We need an air muscle for the back of a finger, 90,000 a year. At 80 kPa it must push with at least 10 N along its axis. It must hold 1 bar, and stay open under 55 kPa of suction.

Datum: the centre of the first holder, on the muscle's axis, with y toward the fingertip. Holders 7 mm long, with round seats of 11.2 mm that open to one side through a 7 mm mouth, stand at y = 0, 20, 40 and so on to 120. The last holder is centred at y = 143 and 7.3 mm lower, leans 35° down, and has a seat 5.5 mm deep from its rear face. Rigid spigots of 9.1 mm, with 9.7 mm barbs, are pressed into both ends and must seal there.

The finger bends about axes 15.5 mm below, up to 26° between two holders, so a free length grows by up to 7 mm. The last holder swings from 20° back to 30° forward of its lean, so the last length grows by up to 8 mm. Neighbouring muscles run 20 mm away, and the cloth lies 14 mm below the axis.

Between two straight holders only 13 mm are free, and have to grow by 7 mm. A plain tube would have to stretch by half, so the wall is folded: four folds between each two holders, 28 in all.

Folds 18 mm across leave 2 mm to the next muscle. With a bore of 8.8 mm the effective diameter is 13.4 mm, or 141 mm², which gives 11.3 N at 80 kPa. That is on a straight finger, where it meets the 10 N. At the last holder's 30° the folds and the tie under them take some 78 N mm to bend, or 5 N at 15.5 mm, and only 6.3 N is left. Between two holders at 26° it is 7.4 N. So at 80 kPa the 10 N are missed on a bent finger. To reach them there, the air has to rise to 107 kPa, and the muscle has to hold more than 1 bar. The pump, solenoid valves and pressure sensor behind it end at 100 kPa, and the relief valve opens at 90 kPa, so all of these must change too. The wall is 0.55 mm at the crests, where it must flex, 0.7 mm in the valleys, and 1.2 mm in the necks, which sit in the holders and help against suction. The last four folds fan out through the 35° lean.

It is high-tear silicone of 80 Shore A, pressed in one piece round a mandrel. That tools the bore, which seals on the spigots: 8.8 mm on 9.1 mm. Both ends stay open so that the mandrel can be held. To come off, the bore must stretch over 16.9 mm crests, by 92 %; the first tool has to prove that.

The model, in FreeCAD:

```python
"""Long bellows."""

import math
import FreeCAD as App
import Part
from FreeCAD import Vector

CLOTH = 1
PITCH, AXIS_HIGH = 20, 14
CLIP_LONG = 7
ANCHOR_WALL = 1.5
FOLDS, CREST, VALLEY, NECK, CREST_ROUND, VALLEY_ROUND = 4, 9, 5.1, 5.6, 0.9, 0.4
CREST_SKIN = 0.55
VALLEY_SKIN = 0.7
TIP_LEAN = 35
TIP_FOLD = 8
FOLD_TIP = (0, TIP_FOLD, 90, TIP_LEAN, 6)
X_AXIS, Y_AXIS, Z_AXIS = Vector(1, 0, 0), Vector(0, 1, 0), Vector(0, 0, 1)


def allowance(fold, thick):
    return math.radians(fold[3]) * (fold[4] + thick / 2)


def over(fold, thick=CLOTH):
    """Where flat cloth lies once it has gone through a fold in it (x, y, yaw, angle, inside radius); the cloth's outer face is z = 0."""
    wide, outside = allowance(fold, thick), fold[4] + thick
    line = App.Placement(Vector(fold[0], fold[1], 0), App.Rotation(Z_AXIS, fold[2]))
    bend = App.Placement(Vector(-wide / 2, 0, -outside), App.Rotation(Y_AXIS, fold[3]))
    return line * bend * App.Placement(Vector(-wide / 2, 0, outside), App.Rotation()) * line.inverse()


ANCHOR = over(FOLD_TIP) * App.Placement(Vector(0, 2 * TIP_FOLD, 0), App.Rotation())
ROOT_START = -CLIP_LONG / 2
NECK_END = CLIP_LONG / 2 - ANCHOR_WALL
NECK_BORE = VALLEY - VALLEY_SKIN
FAN_CHORD = ANCHOR.multVec(Vector(0, -CLIP_LONG / 2, AXIS_HIGH)) - Vector(0, CLIP_LONG / 2, AXIS_HIGH)
FAN_RADIUS = FAN_CHORD.Length / 2 / math.sin(math.radians(TIP_LEAN / 2))
FAN_LONG = FAN_RADIUS * math.radians(TIP_LEAN)  # the last group of folds fans out through the tip anchor's lean


def bellows_rounds(groups):
    """Radius, way along the axis and rounding of each crest and valley; a valley's rounding is negative."""
    face, rounds = CLIP_LONG / 2, []
    for clip in range(groups):
        start, step = PITCH * clip + face, (FAN_LONG if clip == groups - 1 else PITCH - CLIP_LONG) / FOLDS
        rounds.append((NECK, start, -VALLEY_ROUND))
        for k in range(1, FOLDS + 1):
            rounds += [(CREST, start + (k - 0.5) * step, CREST_ROUND), (NECK if k == FOLDS else VALLEY, start + k * step, -VALLEY_ROUND)]
    return rounds


def bellows_line(groups, inside):
    """The points of the arcs over those roundings (three each) and of the flanks between them (two each), outside or inside. A neck has a valley's bore, and so the thickest wall."""
    rounds = bellows_rounds(groups)
    if inside:
        rounds = [(CREST - CREST_SKIN, y, size - CREST_SKIN) if radius == CREST else (NECK_BORE, y, size - VALLEY_SKIN) for radius, y, size in rounds]
    rounds = [(Vector(radius - size, y, 0), size) for radius, y, size in rounds]
    flanks = []
    for (a, first), (b, second) in zip(rounds, rounds[1:]):
        turn = App.Rotation(Z_AXIS, -math.degrees(math.acos((first - second) / (b - a).Length)))
        flanks.append(turn.multVec((b - a).normalize()))
    normals = [Vector(1, 0, 0), *flanks, Vector(1, 0, 0)]
    edges, point = [], Vector(NECK_BORE if inside else NECK, ROOT_START, 0)
    for (centre, size), before, after in zip(rounds, normals, normals[1:]):
        arc = [centre + way * size for way in (before, (before + after).normalize(), after)]
        edges += [(point, arc[0]), tuple(arc)]
        point = arc[2]
    return edges + [(point, point + Vector(0, CLIP_LONG / 2 + NECK_END, 0))]


def revolved(run):
    """The solid between a run of lines and arcs and the y axis."""
    first, last = run[0][0], run[-1][-1]
    corners = [last, Vector(0, last.y, 0), Vector(0, first.y, 0), first]
    edges = [Part.Arc(*points).toShape() if len(points) == 3 else Part.LineSegment(*points).toShape() for points in run + list(zip(corners, corners[1:]))]
    return Part.Face(Part.Wire(edges)).revolve(Vector(0, 0, 0), Y_AXIS, 360)


def bellows_form(groups, inside=False):
    """A bellows' outside, or the room in it."""
    edges, start = bellows_line(groups, inside), PITCH * (groups - 1) + CLIP_LONG / 2
    fan = [k for k, edge in enumerate(edges) if len(edge) == 2 and start < (edge[0].y + edge[1].y) / 2 < start + FAN_LONG]

    def fanned(arc):
        y = Part.Circle(*arc).Center.y
        lean = App.Rotation(X_AXIS, -math.degrees((y - start) / FAN_RADIUS))
        return App.Placement(Vector(0, start, -FAN_RADIUS), lean) * App.Placement(Vector(0, -y, FAN_RADIUS), App.Rotation())

    def ring(arc, point):
        place = fanned(arc) * App.Placement(Vector(0, point.y, 0), App.Rotation(X_AXIS, -90))
        return Part.Wire([Part.makeCircle(point.x)]).transformed(place.toMatrix())

    parts = [revolved(edges[:fan[0]])]
    for k in fan:
        parts.append(Part.makeLoft([ring(edges[k - 1], edges[k][0]), ring(edges[k + 1], edges[k][1])], True, False))
        fold = revolved(edges[k + 1:None if k == fan[-1] else k + 2])
        parts.append(fold.transformed(fanned(edges[k + 1]).toMatrix()))
    return parts[0].multiFuse(parts[1:])


groups = 7

result = bellows_form(groups).cut(bellows_form(groups, inside=True))
Part.show(result)
```
